- Gives the front end of a servo motor's rotor a place for balancing putty.
- Datum: shaft axis and the rear face of the shaft's collar, z rearward, mm.
- Collar: 39 across, ends at z = 0. Shaft behind it: 36.04.
- Rotor core: 60 across, pressed up from behind to z = 2. Eight 6 mm holes on a 48 circle open in its front face. Its magnets reach from radius 30 to 35.5 and start 0.25 behind that face; their flux must not be shunted.
- Fixed parts: a bearing hub of radius 30 ends at z = -1; the stator's bore is 74.
- Speed up to 3,000 rpm, hot. The whole rotor weighs about 1.7 kg.
- One a motor, 20,000 a year.

The disc overlaps the magnets' ends, and plain steel there would short their flux. Stainless 304 is close to non-magnetic and stamps cleanly in one progressive die.

It fills the 2 mm between collar and core exactly, so the pressed-on core traps it. The bore is 36.15, which passes over the 36.04 press seat without force and still leaves the collar a ledge about 1.4 wide to bear on.

At 68 across it keeps 3 mm from the stator's bore. Eight slots along a 55 circle take the putty, each 4 wide and 13.6 long overall (20 degrees between the centres of its ends). The round bore does not clock the disc, so it is glued to the shaft with its slots midway between the core's holes, 1.6 clear of them. The core then closes the slots from behind, so each becomes a small cup whose wall holds the putty against spin.

Round holes of 4 mm would be too small. Each would hold 25 mm³, or 0.07 g of putty at 2.7 g/cm³, and the hub 1 mm ahead leaves no room to heap it. Four neighbours, all full, would correct about 5 g mm, while grade G 2.5 at 3,000 rpm already lets about 7 g mm stand at each end. A slot holds 102 mm³, or 0.28 g, and four neighbours correct about 20 g mm.

The part in build123d (millimetres):

```python
"""Balance disc."""

import math
from build123d import *

POLES = 8
CORE_BORE = 36
BALANCE_D = 68
DISC_T = 2


def polar(r, degrees):
    return r * math.cos(math.radians(degrees)), r * math.sin(math.radians(degrees))


DISC_BORE = CORE_BORE + 0.15  # passes over the shaft's 36.04 press seat
SLOT_W, SLOT_R, SLOT_ANGLE = 4, 55 / 2, 20  # the slots take the front plane's putty; the angle lies between the centres of a slot's ends
SLOT_PATH = Edge.make_three_point_arc(polar(SLOT_R, -SLOT_ANGLE / 2), (SLOT_R, 0), polar(SLOT_R, SLOT_ANGLE / 2))

with BuildPart() as part:
    with BuildSketch():
        Circle(BALANCE_D / 2)
        Circle(DISC_BORE / 2, mode=Mode.SUBTRACT)
        with PolarLocations(0, POLES, 180 / POLES):
            SlotArc(SLOT_PATH, SLOT_W, mode=Mode.SUBTRACT)
    extrude(amount=DISC_T)

result = part.part
```
